- The left wall of a cart's electronics cabinet, with the controls on it. The person whom the cart follows walks ahead and must reach the stop first.
- Datum: the cabinet's lower front edge; distances run to the rear and up.
- The front panel's edge passes (0, 0), (-20, 254), (34, 407) and (200, 407) mm, 25 mm inboard of this wall's face. The floor is at height 0, the rear wall at 200 mm.
- Controls: two 22 mm push buttons with 32 mm heads, 50 mm deep behind the face; two snap-in rockers for cut-outs of 13 x 19.2 mm; a 6 mm lamp; a radio receiver with two M3 threads 48 mm apart.
- An equipment plate inside ends 55 mm inboard of the face; two cross rails at heights of 42 and 345 mm carry it from wall to wall.
- Mist outside, dry inside. 20 a year.

The front panel's edge lies 25 mm inboard, so this wall has to turn in toward it. I fold three slanted facets from the same 1.5 mm DC01 sheet, by 34°, 36° and 42°, instead of adding strips. The two mitres between them are left slightly open and welded shut, like the seams to the front, floor and rear wall; then all is ground and powder coated.

The flat part carries the controls. The stop button is 57 mm behind the datum, the first button that the person ahead comes to, and the start button 65 mm behind it, so 33 mm stay free between their heads. Both are 175 mm up in 22.3 mm holes. Their 50 mm depth leaves 5 mm to the equipment plate.

The rockers sit 54 mm below them; the front one is 11 mm further forward than the stop, but well under a hand that reaches for it. The lamp sits above the buttons, and over that two 3.4 mm holes for the receiver. Five more 3.4 mm holes are closed by plugs. The laser cuts all of them with the outline.

Snap-in rockers, lamps and plugs don't seal by themselves, and mist would get in at these eight openings. So each rocker wears a silicone splash cap, and both rockers, the lamp and the five plugs are pushed in on a bead of silicone sealant under their rims, after coating. The sealant is a neutral-curing one, as the vapour of the acid kind corrodes contacts. The cut-outs are the same with or without it.

CAD program (OpenSCAD, mm):

```openscad
// Left side. Its outer face lies on z = 0, the sheet below it; it carries the controls.
//
// x is the cart's y, to the rear, and y is the cart's z, up; the brief's datum lies at x = -10, y = 495.

$fn = 96;

THIN = 1.5;
CLEAR_3 = 3.4;  // clearance hole
CAB_X = 175;
CAB_FRONT_X = 150;
CAB_Z = 495;
CAB_BACK = 190;
CAB_SHOULDER_Z = 874;
FACET_DEPTH = 37;
CAB_PROFILE = [[-10, CAB_Z], [-30, 749], [24, 902], [CAB_BACK, 902]];  // y, z: foot, crease, brow, rear of the roof
CAB_TOP = CAB_PROFILE[2].y;
BUTTON_Z = 670;
BUTTON_Y = [47, 112];
BUTTON_HOLE = 22.3;
ROCKER_Z = 616;
ROCKER_Y = [36, 110];
ROCKER_HOLE = [13, 19.2];
LAMP_AT = [56, 716];
LAMP_HOLE = 6;
RECEIVER_AT = [78, 744];
RECEIVER_SCREWS = 48;
SIDE_HOLES = [[150, 724], [103, 714], [146, 616], [75, 616], [38, 592]];
eps = 0.01;

function pair(apart, about = [0, 0]) = [for (s = [1, -1]) about + [s * apart / 2, 0]];

function direction(p, q) = (q - p) / norm(q - p);

// A clockwise polygon with each of its edges moved inward, the first edge being from the first point to the second.
function inset(points, by) =
    let (
        n = len(points),
        ways = [for (i = [0:n - 1]) direction(points[i], points[(i + 1) % n])],
        starts = [for (i = [0:n - 1]) points[i] + by[i] * [ways[i].y, -ways[i].x]]
    )
    [for (i = [0:n - 1])
        let (j = (i + n - 1) % n)
        starts[j] + ways[j] * (cross(starts[i] - starts[j], ways[i]) / cross(ways[j], ways[i]))];

// From the outer corner of a bend back to where it begins.
function setback(angle, t) = 2 * t * tan(angle / 2);

FOOT_Y = CAB_PROFILE[0].x;
CREASE_Y = CAB_PROFILE[1].x;
CREASE_Z = CAB_PROFILE[1].y;
BROW_Y = CAB_PROFILE[2].x;
SHOULDER_Y = CREASE_Y + FACET_DEPTH + (CAB_SHOULDER_Z - CREASE_Z) * (BROW_Y - CREASE_Y) / (CAB_TOP - CREASE_Z);
SIDE_PROFILE = [
    [FOOT_Y + FACET_DEPTH, CAB_Z],
    [CREASE_Y + FACET_DEPTH, CREASE_Z],
    [SHOULDER_Y, CAB_SHOULDER_Z],
    [CAB_BACK, CAB_SHOULDER_Z]
];

// The fold from the side panel into its lower, upper or roof facet.
function facet_angle(k) =
    let (a = SIDE_PROFILE[k], b = SIDE_PROFILE[k + 1])
    atan2(CAB_X - CAB_FRONT_X, cross(direction(a, b), CAB_PROFILE[k] - a));

FACETS = [for (k = [0:2]) facet_angle(k)];

module holes(d, spots) {
    for (p = spots)
        translate([p.x, p.y, -THIN - eps])
            cylinder(d = d, h = THIN + 2 * eps);
}

// A bend along x from the edge of a sheet, folding up towards +y.
module bend(length, angle, t) {
    steps = ceil($fn * angle / 360);
    tail = eps * [cos(angle), sin(angle)];
    outer = [for (i = [0:steps]) let (a = angle * i / steps) [2 * t * sin(a), 2 * t * (1 - cos(a))]];
    inner = [for (i = [steps:-1:0]) let (a = angle * i / steps) [t * sin(a), t * (2 - cos(a))]];
    rotate([90, 0, 90])
        linear_extrude(length)
            polygon(concat(
                [[-eps, 0]], outer, [outer[steps] + tail],
                [inner[0] + tail], inner, [[-eps, t]]
            ));
}

// Its outer face lies on z = 0; x and y are the cart's y and z.
module side_panel() {
    flat = inset(concat(SIDE_PROFILE, [[CAB_BACK, CAB_Z]]),
                 concat([for (a = FACETS) setback(a, THIN)], [0, 0]));
    linear_extrude(THIN) polygon(flat);

    for (k = [0:2]) {
        angle = FACETS[k];
        way = direction(flat[k], flat[k + 1]);
        a = flat[k] + way * 0.5;
        b = flat[k + 1] - way * 0.5;
        length = norm(b - a);
        tips = [for (n = [k, k + 1])
            let (p = CAB_PROFILE[n] - a)
            [p * way, cross(way, p) * cos(angle) + (CAB_X - CAB_FRONT_X - 2 * THIN) * sin(angle)]];
        gaps = [[0, 0.4], [0.4, 1], [1, 0]][k];  // mitres between the facets, welded shut

        translate([a.x, a.y, 0])
            rotate(atan2(way.y, way.x)) {
                bend(length, angle, THIN);
                translate([0, 0, 2 * THIN])
                    rotate([angle, 0, 0])
                        translate([0, 0, -2 * THIN])
                            linear_extrude(THIN)
                                polygon([[0, 0], [length, 0], tips[1] - [gaps[1], 0], tips[0] + [gaps[0], 0]]);
            }
    }
}

difference() {
    mirror([0, 0, 1]) side_panel();
    holes(BUTTON_HOLE, [for (y = BUTTON_Y) [y, BUTTON_Z]]);
    holes(LAMP_HOLE, [LAMP_AT]);
    holes(CLEAR_3, concat(pair(RECEIVER_SCREWS, RECEIVER_AT), SIDE_HOLES));
    for (y = ROCKER_Y)  // rockers, lamp and plugs go in on a bead of neutral silicone
        translate([y, ROCKER_Z, -THIN / 2])
            cube([ROCKER_HOLE.x, ROCKER_HOLE.y, THIN + 2 * eps], center = true);
}
```
